A grease-filled pocket in the side of a robot's wrist holds two spur gears and needs a lid. The first gear's axis is the origin; the second lies at x = -144 mm.

- Pocket: an oblong with ends of 79 mm radius about the two axes.
- The housing's flat face round it ends at 92 mm radius about the first axis, and the lid must not overhang there.
- M6 threads, 85 mm from an axis: at -90°, -30°, 30° and 90° about the first, and at 90°, 150°, 210° and 270° about the second.
- Gears: 148 mm across their tips, 5 mm below the housing's face. Their shafts end 2 mm below it.
- Pressure inside: up to 0.2 bar. The joint is bedded on sealant.
- Grease is filled in through the lid by an M12 x 1.5 port, whose plug reaches 10.5 mm in.
- 150 a year.

0.2 bar on the pocket's 42,400 mm² pushes with about 850 N, or 106 N on each of eight screws. A flat plate is enough.

It is cut by laser from 6.35 mm sheet of 6061-T6, with the screw holes in the same cut. The port is then drilled and tapped in a jig. The outline has ends of 92 and 94 mm radius, so the sealant has a land of at least 13 mm round the pocket, of which 2.7 mm is left inside each screw hole, and the edge stays on the housing.

The underside is left flat, since the shafts stop 2 mm short of it.

The plug is longer than the plate is thick and sticks about 4 mm into the pocket. The port therefore lies midway between the axes and 62 mm to one side. That is 95 mm from each axis, while the teeth reach only 74 mm.

CAD program (build123d, mm):

```python
"""Far cover."""

import math
from typing import NamedTuple
from build123d import *

LIGHT_PLATE = 6.35
PITCH = {3: 0.5, 4: 0.7, 5: 0.8, 6: 1, 8: 1.25, 10: 1.5, 12: 1.75, 14: 2, 16: 2, 20: 2.5}
TAP_DRILL = {3: 2.5, 4: 3.3, 5: 4.2, 6: 5, 8: 6.8, 10: 8.5, 12: 10.2, 14: 12, 16: 14, 20: 17.5}
CLEARANCE = {3: 3.4, 4: 4.5, 5: 5.5, 6: 6.6, 8: 9, 10: 11, 12: 13.5, 16: 17.5, 20: 22}
DRILL_POINT = 0.3  # of the diameter
PLUG_THREAD = 12
PLUG_PITCH = 1.5
PLUG_SPOT_FACE = 20
FACING = {"+X": ((0, 1, 0), (1, 0, 0)), "-X": ((0, 1, 0), (-1, 0, 0)), "+Y": ((1, 0, 0), (0, 1, 0)),
          "-Y": ((1, 0, 0), (0, -1, 0)), "+Z": ((1, 0, 0), (0, 0, 1)), "-Z": ((1, 0, 0), (0, 0, -1))}


def spot(x, y, z, out="+Z"):
    """A place whose z points out of the face that it lies on."""
    return Plane((x, y, z), *FACING[out]).location


def polar(radius, angle):
    return radius * math.cos(math.radians(angle)), radius * math.sin(math.radians(angle))


class Holes(NamedTuple):
    """A set of like holes, each drilled down its place's z."""
    places: list
    d: float
    depth: float
    kind: str = "drilled"
    sunk_d: float = 0
    sunk: float = 0
    fine: float = 0
    countersink: float = 0

    @property
    def pitch(self):
        return self.fine or PITCH[self.d]

    @property
    def drill_d(self):
        tap_drill = self.d - self.fine if self.fine else TAP_DRILL.get(self.d)
        return {"drilled": self.d, "tapped": tap_drill, "reamed": self.d - 0.5 if self.d > 13 else self.d - 0.2}[self.kind]

    @property
    def drill_depth(self):
        return self.depth + (2 * self.pitch if self.kind == "tapped" else 0)

    @property
    def heads(self):
        """Where the screws' heads bear."""
        return [place * Pos(0, 0, -self.sunk) for place in self.places]


def ports(places, depth, sunk=0):
    """For oil plugs."""
    return Holes(places, PLUG_THREAD, depth, "tapped", PLUG_SPOT_FACE if sunk else 0, sunk, PLUG_PITCH)


def revolved(profile, axis=Axis.Z):
    """The profile (radius, z) turned about z; about x, it is (x, radius)."""
    with BuildPart() as body:
        with BuildSketch(Plane.XZ):
            Polygon(*profile, align=None)
        revolve(axis=axis)
    return body.part


def drill(*sets):
    for holes in sets:
        r, core, end = holes.d / 2, holes.drill_d / 2, -holes.drill_depth
        mouth = [(holes.sunk_d / 2, 0), (holes.sunk_d / 2, -holes.sunk), (r, -holes.sunk)] if holes.sunk else [(r, 0)]
        if holes.countersink:
            mouth = [(holes.countersink / 2, 0), (r, r - holes.countersink / 2)]
        foot = [(core, z) for z in sorted({-holes.depth, end}, reverse=True)] if core < r else []
        tool = revolved([(0, 0), *mouth, (r, -holes.depth), *foot, (0, end - DRILL_POINT * holes.drill_d)])
        add([place * tool for place in holes.places], mode=Mode.SUBTRACT)


def bore(*seats):
    for at, d, depth, lead in seats:
        mouth = [(d / 2 + lead, 0), (d / 2, -lead)] if lead else [(d / 2, 0)]
        add(at * revolved([(0, 0), *mouth, (d / 2, -depth), (0, -depth)]), mode=Mode.SUBTRACT)


def wrap(*circles):
    """The outline of a band laid anticlockwise round circles (x, y, radius)."""
    normals = [math.degrees(math.atan2(b[1] - a[1], b[0] - a[0]) - math.acos((a[2] - b[2]) / math.dist(a[:2], b[:2])))
               for a, b in zip(circles, circles[1:] + circles[:1])]
    rim = lambda circle, angle: Vector(*circle[:2]) + Vector(*polar(circle[2], angle))
    with BuildSketch() as flat:
        with BuildLine():
            for here, after, on, off in zip(circles, circles[1:] + circles[:1], normals[-1:] + normals, normals):
                ThreePointArc(rim(here, on), rim(here, on + (off - on) % 360 / 2), rim(here, off))
                Line(rim(here, off), rim(after, off))
        make_face()
    return flat.face()


def disc(x, y, radius):
    return Pos(x, y) * Face(Wire.make_circle(radius))


def upright(plan, z0, z1):
    return Solid.extrude(Pos(0, 0, z0) * plan, (0, 0, z1 - z0))


def machined(body, seats, holes):
    with BuildPart() as part:
        add(body)
        bore(*seats)
        drill(*holes)
    return part.part


WRIST_MODULE, WRIST_TEETH = 2, 72
CROSS_AXIS = -WRIST_MODULE * WRIST_TEETH  # the second gear's axis, from the first's
FAR_FORK_RADIUS = 92
GEAR_POCKET = WRIST_MODULE * (WRIST_TEETH / 2 + 1) + 5
FAR_COVER_SCREWS = [polar(GEAR_POCKET + 6, angle) for angle in (-90, -30, 30, 90)] + [(CROSS_AXIS + x, z) for x, z in (polar(GEAR_POCKET + 6, angle) for angle in (90, 150, 210, 270))]
FAR_COVER_PLUG = ports([spot(CROSS_AXIS / 2, -62, LIGHT_PLATE)], LIGHT_PLATE + 4)  # in the corner between the two gears


def cover_shape(shape, *windows):
    with BuildSketch() as flat:
        add(shape)
        for window in windows:
            add(window, mode=Mode.SUBTRACT)
    return flat.face()


def far_cover_shape():
    return cover_shape(wrap((0, 0, FAR_FORK_RADIUS), (CROSS_AXIS, 0, FAR_FORK_RADIUS + 2)), *[disc(*at, CLEARANCE[6] / 2) for at in FAR_COVER_SCREWS])


shape = far_cover_shape()
thickness = LIGHT_PLATE
seats = ()
holes = [FAR_COVER_PLUG]

result = machined(upright(shape, 0, thickness), seats, holes)
```
